- Left outer panel of a floor-standing incubator, 1,028 mm high from z = 54. People touch it, and it is wiped with 70% ethanol. Parts at 230 V lie behind it, so it must be earthed, which its screws do.
- Datum: x from the centreline, y back from the front face, z from the ground.
- It lies on the flanges of base, front frame, top and deck, whose outer faces are at x = -346.8. The top's flange reaches down to z = 947.
- The back panel's front face is at y = 720. Its screws are at x = -335, z = 130, 430, 730 and 1030.
- The other mating holes, as (y, z): top (115, 1048), (275, 1048), (625, 1048), (115, 967) and (275, 967); front frame (28, 210), (35, 175), (35, 102), (28, 430), (28, 730) and (28, 1020); base (362, 102) and (362, 175). The slotted cover's screws pass through this panel, into the deck at (402, 262) and (694, 262) and into the base at (402, 74) and (694, 74).
- A condenser draws room air through this panel, by a foam duct of 180 × 136 mm inside, centred at y = 550, z = 178. A slotted cover, y = 388 to 708 and z = 62 to 272, comes off for cleaning.
- A snap-in hand pull, body 87.6 × 53.6 mm, sits at y = 106, z = 193.
- A second unit may stand on top: 210 kg plus 14 kg of flasks, half of it on this side, or 1,100 N.
- 600 a year.

One sheet covers the whole side. It is 1.21 mm steel, laser cut and bent, which needs no tools of its own at 600 a year. Powder coating gives the surface for wiping; how it stands ethanol is to be tested. The screw seats are masked and stay bare, because the panel is earthed through its screws. The cut edges are brushed round because hands reach them.

The only bend is at the back: a 25 mm flange turned inward, with four pilot holes for the back panel's screws. The other edges stay flat, since the flanges of frame, top and base lie behind them.

The air opening has the same 180 × 136 mm as the foam duct, so the panel does not narrow the flow. The cover is larger all round and hides the opening's edge. The pull snaps into a hole of 88 × 54 mm.

Five screws join the panel to the top, one of them near the rear. If that one took half of the second unit's 1,100 N, its hole's edge would bear 550 / (4.2 × 1.21) = 108 MPa, below the steel's yield. Whether the tall sheet stays flat and its screws into the base hold is to be tested.

The part in OpenSCAD (millimetres):

```openscad
// Left side.

$fn = 96;

HALF = 348;
DEPTH = 720;
BOTTOM = 54;
HEIGHT = 1028;
SKIN = 1.21;
FLANGE = 25;
CLEAR = 4.5;  // for tapping screws 4.2
PILOT = 3.2;
PULL = [98, 64];
FRONT_PULL = [106, 193];
VENT_Z = 178;
INTAKE = [180, 136];
COOLER_Y = 550;

// Screw places in the side, as [y, z]
TOP_SCREWS = [[115, 1048], [275, 1048], [625, 1048], [115, 967], [275, 967]];
FRAME_SCREWS = [[28, 210], [35, 175], [35, 102], [28, 430], [28, 730], [28, 1020]];
EAR_SCREWS = [[362, 102], [362, 175]];
LEFT_TOP = [[402, 262], [694, 262]];
LEFT_LOW = [[402, 74], [694, 74]];

// Screw places in the back flange, as [x, z]
BACK_SIDES = [for (z = [130, 430, 730, 1030]) [-335, z]];

eps = 0.1;

function arc(c, r, from, to, n = 24) =
    [for (i = [0:n]) let (a = from + (to - from) * i / n) c + r * [cos(a), sin(a)]];

// Bent sheet, seen from above; the inside radius is the thickness
module folded() {
    bend = [2 * SKIN - HALF, DEPTH - 2 * SKIN];
    polygon(concat(
        [[FLANGE - HALF, DEPTH]],
        arc(bend, 2 * SKIN, 90, 180),
        [[-HALF, 0], [SKIN - HALF, 0]],
        arc(bend, SKIN, 180, 90),
        [[FLANGE - HALF, DEPTH - SKIN]]
    ));
}

module rectangle_rounded(size, r) {
    offset(r = r)
        square([size[0] - 2 * r, size[1] - 2 * r], center = true);
}

// A round hole through the side at each place
module side_holes(places, d, reach = 10) {
    for (p = places)
        translate([-HALF, p[0], p[1]])
            rotate([0, 90, 0])
                cylinder(d = d, h = 2 * reach, center = true);
}

// A round hole through the back flange at each place
module back_holes(places, d, reach = 10) {
    for (p = places)
        translate([p[0], DEPTH, p[1]])
            rotate([90, 0, 0])
                cylinder(d = d, h = 2 * reach, center = true);
}

difference() {
    translate([0, 0, BOTTOM])
        linear_extrude(height = HEIGHT)
            folded();

    translate([-HALF - eps, 0, 0])
        rotate([90, 0, 90])
            linear_extrude(height = SKIN + 2 * eps) {
                translate([COOLER_Y, VENT_Z])
                    rectangle_rounded(INTAKE, 6);  // air for the condenser
                translate(FRONT_PULL)
                    rectangle_rounded([PULL[0] - 10, PULL[1] - 10], 3);
            }

    side_holes(concat(TOP_SCREWS, FRAME_SCREWS, EAR_SCREWS, LEFT_TOP, LEFT_LOW), CLEAR);
    back_holes(BACK_SIDES, PILOT);
}
```
